Users watch a pipetting robot through its hood while a 15 W UV-C lamp may be burning inside. This part is the hood's window over the roof and both sides. Datum: x from the machine's front, z from the bench, y from the centre plane.

- UV-C must not pass; the deck must be visible from above and both sides.
- Case outline: 540 wide, top at z = 450, upper corners R30 outside.
- The front pane's rear face is an arc of R875 about x = 880, z = 236.
- Opaque side sheets, 5 mm thick, have their top edge at z = 227 and their front edge on an R825 arc about the same centre, with R50 corners. They rise again at x = 367, where an opaque roof strip also starts.
- A supporting beam lies under the roof from x = 361, at z = 445.
- Behind the side sheets, opaque liners and the beam's legs reach 6 mm past the sheets' edges. Below z = 115 the liners run on forward to the front pane. They are bonded to the inside of the window, at y = 265 on either side.
- The hood's lower edge is z = 94.
- A 0.5 kg lamp unit hangs from the roof. Opening pulls up to 40 N through the front pane.
- Cleaned with water. The robot pipettes ethanol on the deck, so splashes and vapour can reach the inside. 300 a year.

Tinted acrylic lets the user see the deck and stops UV-C. Its weakness is alcohol, which crazes acrylic that is under stress, and ethanol from the deck can reach it. So the sheet must be annealed at about 80 °C after bending and cooled slowly, before any cement touches it. Splashes are wiped off with water, and the hood needs a label against alcohol wipes.

Roof and both sides are one 5 mm sheet, bent hot over a form along two R30 corners. Three flat panes would need two cemented seams in the line of sight. The bent channel is also stiffer under the lamp and the handle's pull. Five millimetres brings the roof's underside to z = 445, where it rests on the beam.

The front edges follow the R875 arc, so the pane butts against both sides over the full sheet thickness. The roof's edge is cut square, which leaves a wedge of up to 1.2 mm for the cement to fill. At each side a clear strip runs down to z = 94 ahead of the opaque sheet, with the liner behind its lowest 21 mm. Above and ahead of the side sheets, the edges stay 0.5 mm away from them. The liners and the beam's legs close this gap against UV-C, with 5.5 mm of lap on the window. The rear edge stops at x = 366, leaving 1 mm to the roof strip and 5 mm of lap on the beam.

CAD program (FreeCAD, mm):

```python
"""Canopy."""

import math

import FreeCAD as App
import Part
from FreeCAD import Vector

WIDTH, HEIGHT = 540, 450
SKIN = 5
TOP_R, SEAM_R = 30, 50
BOW_R, BOW_Z = 880, 236  # the front is one arc, foremost at this height
SEAM = 2
SEAM_Z = 93
CHEEK_SET = 55
CHEEK_X = 367
CHEEK_Z = 227
HOOD_Z = SEAM_Z + SEAM / 2
LAP = 0.5
BACK_X = CHEEK_X - 1
BEND_Y, BEND_Z = WIDTH / 2 - TOP_R, HEIGHT - TOP_R  # axis of the bend between side and top


def bow_x(behind, z):
    """Where the bow, set back by behind, stands at height z."""
    return BOW_R - math.sqrt((BOW_R - behind) ** 2 - (z - BOW_Z) ** 2)


def side(x, z):
    """A point on the outer face of the side."""
    return Vector(x, WIDTH / 2, z)


def around(centre, r, degrees):
    a = math.radians(degrees)
    return side(centre[0] + r * math.cos(a), centre[1] + r * math.sin(a))


def line(a, b):
    return Part.LineSegment(a, b).toShape()


def arc(a, b, c):
    return Part.Arc(a, b, c).toShape()


def side_sheet():
    """The flat side, from the hood seam up to the bend."""
    cheek_bow = CHEEK_SET - LAP
    cheek_top = CHEEK_Z + LAP

    # round the opaque side sheet's front corner
    front_r = SEAM_R + LAP
    reach = BOW_R - cheek_bow - front_r
    front_z = cheek_top - front_r
    front = (BOW_R - math.sqrt(reach ** 2 - (front_z - BOW_Z) ** 2), front_z)
    scale = (BOW_R - cheek_bow) / reach
    touch = side(BOW_R + (front[0] - BOW_R) * scale, BOW_Z + (front_z - BOW_Z) * scale)

    # round the opaque side sheet's inner corner, where it rises again
    back_r = SEAM_R - LAP
    back = (CHEEK_X - LAP - back_r, cheek_top + back_r)
    back_end = side(BACK_X, back[1] - math.sqrt(back_r ** 2 - (BACK_X - back[0]) ** 2))

    foot = side(bow_x(SKIN, HOOD_Z), HOOD_Z)
    head = side(bow_x(SKIN, BEND_Z), BEND_Z)
    heel = side(bow_x(cheek_bow, HOOD_Z), HOOD_Z)
    shin_z = (HOOD_Z + touch.z) / 2
    corner = side(BACK_X, BEND_Z)
    outline = Part.Wire([
        arc(foot, side(SKIN, BOW_Z), head),
        line(head, corner),
        line(corner, back_end),
        arc(back_end, around(back, back_r, -45), side(back[0], cheek_top)),
        line(side(back[0], cheek_top), side(front[0], cheek_top)),
        arc(side(front[0], cheek_top), around(front, front_r, 135), touch),
        arc(touch, side(bow_x(cheek_bow, shin_z), shin_z), heel),
        line(heel, foot),
    ])
    return Part.Face(outline).extrude(Vector(0, -SKIN, 0))


def bend_point(x, r, a):
    return Vector(x, BEND_Y + r * math.cos(a), BEND_Z + r * math.sin(a))


def bow_edge(r):
    """The front edge of the bend, carried square to the skin to radius r."""
    angles = [math.radians(d) for d in range(-10, 101, 5)]
    points = [bend_point(bow_x(SKIN, BEND_Z + TOP_R * math.sin(a)), r, a) for a in angles]
    curve = Part.BSplineCurve()
    curve.interpolate(Points=points, Parameters=angles)
    return curve.toShape()


def bend_sheet():
    """The rounded corner between side and top."""
    inner_r = TOP_R - SKIN
    outer = [bend_point(0, TOP_R, math.radians(d)) for d in (0, 45, 90)]
    inner = [bend_point(0, inner_r, math.radians(d)) for d in (90, 45, 0)]
    profile = Part.Wire([
        arc(*outer),
        line(outer[2], inner[0]),
        arc(*inner),
        line(inner[2], outer[0]),
    ])
    bend = Part.Face(profile).extrude(Vector(BACK_X, 0, 0))
    front = Part.makeRuledSurface(bow_edge(inner_r - 5), bow_edge(TOP_R + 5))
    return bend.cut(front.extrude(Vector(-100, 0, 0)))


top_x = bow_x(SKIN, HEIGHT)
top = Part.makeBox(BACK_X - top_x, 2 * BEND_Y, SKIN, Vector(top_x, -BEND_Y, HEIGHT - SKIN))

left = [side_sheet(), bend_sheet()]
right = [sheet.mirror(Vector(0, 0, 0), Vector(0, 1, 0)) for sheet in left]

result = top.multiFuse(left + right)
Part.show(result)
```
